Please design the fitting that carries the release button in a centrifuge's lid. Depths are from the lid's top face, on the button's axis.

The lid is 5 mm thick with an 18.2 mm hole. An M18 x 1 ring nut, 4.5 mm thick, holds you from below. The button's head is 15 mm across and must stop after moving down 4 mm from the datum; its sleeve, 11.8 mm across, slides on through you. A latch barb inside the sleeve hangs on a spring pin, 2.5 mm by 16 mm, whose axis crosses yours 7.2 mm down. Your lower end is the lid's stop: it lands 10 mm down on a ring with a 14.5 mm opening.

The barb pulls with up to 75 N, and a hand on the lid presses your end with 100 N. Ethanol wipes; 1,500 a year.

Guide, stop and thread share one axis, so the piece is turned from bar and cross-drilled. Aluminium 6061-T6 is strong enough and, anodised, stands the ethanol.

A flange 21 mm across and only 0.8 mm high covers the lid's hole. Below it is the M18 thread, with a 0.7 mm chamfer to start the nut.

The bore has two steps. The upper one, 15.5 mm, takes the button's head and ends 4 mm down: its shoulder stops the stroke. The lower one, 12 mm, guides the sleeve with 0.1 mm all round. The end face runs from 12 to 16.6 mm, but only its outer band, from 14.5 mm outward, lands on the ring. That band is about 1 mm wide: 100 N over 51 mm² is 2 MPa, which is little.

The 2.5 mm cross hole sits 7.2 mm down, behind the ring nut, so the pin can't creep out. The pin bears on 2 mm of wall at each side: 75 N over 10 mm² is 7.5 MPa.

The part in CadQuery (millimetres):

```python
"""Collar."""

import cadquery as cq

STROKE = 4
COLLAR_D, COLLAR_T, COLLAR_THREAD, COLLAR_L, COLLAR_BORE = 21, 0.8, 18, 10, 15.5
GUIDE_D = 12
CROSS_D = 2.5
CROSS_AT = 7.2


def turned(*profile):
    """A solid of revolution about z, from (radius, height) corners."""
    return cq.Workplane("XZ").polyline(profile).close().revolve(360, (0, 0, 0), (0, 1, 0))


def cross_drilled(body, d, depth):
    drill = cq.Workplane("XZ", origin=(0, 0, -depth)).circle(d / 2).extrude(COLLAR_D / 2, both=True)
    return body.cut(drill)


thread, guide = COLLAR_THREAD / 2, GUIDE_D / 2

result = cross_drilled(
    turned(
        (COLLAR_BORE / 2, COLLAR_T),
        (COLLAR_D / 2, COLLAR_T),
        (COLLAR_D / 2, 0),
        (thread, 0),
        (thread, 0.7 - COLLAR_L),
        (thread - 0.7, -COLLAR_L),
        (guide, -COLLAR_L),
        (guide, -STROKE),
        (COLLAR_BORE / 2, -STROKE),
    ),
    CROSS_D,
    CROSS_AT,
)
```
